Each digit of a prosthetic hand is closed by a 1.6 mm braided tendon, and its length has to be set with a screwdriver over a range of 9 mm. You are designing the slider that links tendon and screw.

Datum is the front face of the housing, x to the rear. The slider runs in a square channel, 6.4 mm wide, from x = 0 to 33. Behind it is a 3 mm wall with a 4 mm hole. A 3.5 × 25 mm tapping screw passes through that hole from the rear, and its head bears on the wall at x = 36. The tendon comes from the front, out of a tunnel in the palm that lies 0.4 to 5.6 mm to one side of the channel's axis. At the worst pull the index finger's runs the most askew: 4.3 mm aside over about 15 mm of free tendon. It must be tied where fingers can reach it at any setting. The palm's edge swings close by, so stay behind x = −22.

The worst pull is 165 N. The slider must not turn with the screw. Five go into each hand, 150 a year.

The slider pulls 165 N between a knot and a screw, so it is printed solid in PLA, lying down, with the layers along the pull. A 6 mm square section slides with 0.4 mm of play and can't turn with the screw.

It is 44 mm long. At the slack end it stands 20 mm out of the housing. Drawn back by 9 mm it still stands 11 mm out, so the eye, which ends 8.4 mm from the nose, stays in reach. The eye is 4.8 × 2.6 mm and leaves two webs of 1.7 × 6 mm: 165 / 20.4 = 8 MPa in a straight pull. The housing's mouth is the harder place. At the slack end the index finger's tendon pulls the nose sideways with 165 × 4.3 / 15 = 47 N, 20 mm out. Round the pilot that gives 47 × 20 / 34.7 = 27 MPa of bending, and the pull adds 165 / 28.9 = 6 MPa. Solid PLA bears about 50 MPa along its layers, so 33 MPa leaves a factor of 1.5. The nose is rounded to 2 mm where the tendon turns round it.

The screw cuts its own thread in a 3 mm pilot. It is 13 mm deep at the slack end and 22 mm at the tight end, so a pilot of 24 mm keeps its tip off the bottom.

The part in build123d (millimetres):

```python
"""Tensioner pin. Along +X from its nose. Square, so that its screw can't turn it."""

from build123d import *

LEAD_IN = 0.4
SLIDER = 6
SLIDER_L = 44
SLIDER_NOSE = 2
EYE_X, EYE_L, EYE_W = 6, 4.8, 2.6
PILOT = 3
PILOT_DEPTH = 24


def across(x):
    return Plane.YZ.offset(x)


with BuildPart() as slider:
    Box(SLIDER_L, SLIDER, SLIDER, align=(Align.MIN, Align.CENTER, Align.CENTER))
    fillet(slider.edges().filter_by(Axis.Y).group_by(Axis.X)[0], SLIDER_NOSE)
    chamfer(slider.faces().filter_by(Axis.Y).edges() + slider.edges().filter_by(Axis.Y).group_by(Axis.X)[-1], LEAD_IN)
    with BuildSketch():
        with Locations((EYE_X, 0)):
            RectangleRounded(EYE_L, EYE_W, 0.8)
    extrude(amount=SLIDER, both=True, mode=Mode.SUBTRACT)
    with Locations(across(SLIDER_L)):
        Hole(PILOT / 2, PILOT_DEPTH)

result = slider.part
```
